Each track wheel of a mower turns on two sealed 6202 bearings on a fixed 15 mm axle, and this part keeps their inner rings apart. With the axle's axis as datum, the inner rings measure 15 mm inside and 21.4 mm outside; the seals begin just beyond. The outer rings rest on the two sides of a 5 mm land in the wheel, whose bore is 30 mm. Screws in the axle's ends clamp beam, spacers and inner rings into one stack with up to 15 kN. The space is sealed but may gather damp, and 2,400 are needed a year.

If the inner rings were free to close up, the clamp would push them together and load the balls sideways. The part is therefore a plain ring, faced to the same 5 mm length as the wheel's land.

Its outside is 20 mm, so it bears on the inner rings and stays 0.7 mm short of their edge, away from the seals. The bore is 15.2 mm, which slides over the axle with 0.1 mm all round.

After 0.3 mm chamfers each face has about 99 mm². The clamp's 15 kN makes 151 MPa there, which drawn bar carries.

I turn it from bright free-cutting bar: drill, part off, face. That suits 2,400 short rings a year. Tumbling removes burrs that would tilt a bearing, and thin zinc plating keeps off rust.

CAD program (build123d, mm):

```python
"""Bearing spacer."""

from build123d import *

UP = (Align.CENTER, Align.CENTER, Align.MIN)
WHEEL_W = 30
WHEEL_DISH = 1.5
BEARING_6202 = (15, 35, 11)
WHEEL_HUB = WHEEL_W - 2 * WHEEL_DISH
SPACER_D, SPACER_BORE = 20, 15.2
MID_SPACER_L = WHEEL_HUB - 2 * BEARING_6202[2]
d = SPACER_D
bore = SPACER_BORE
length = MID_SPACER_L
edge = 0.3

with BuildPart() as part:
    Cylinder(d / 2, length, align=UP)
    Cylinder(bore / 2, length, align=UP, mode=Mode.SUBTRACT)
    if edge:
        chamfer(part.edges().filter_by(GeomType.CIRCLE), edge)

result = part.part
```
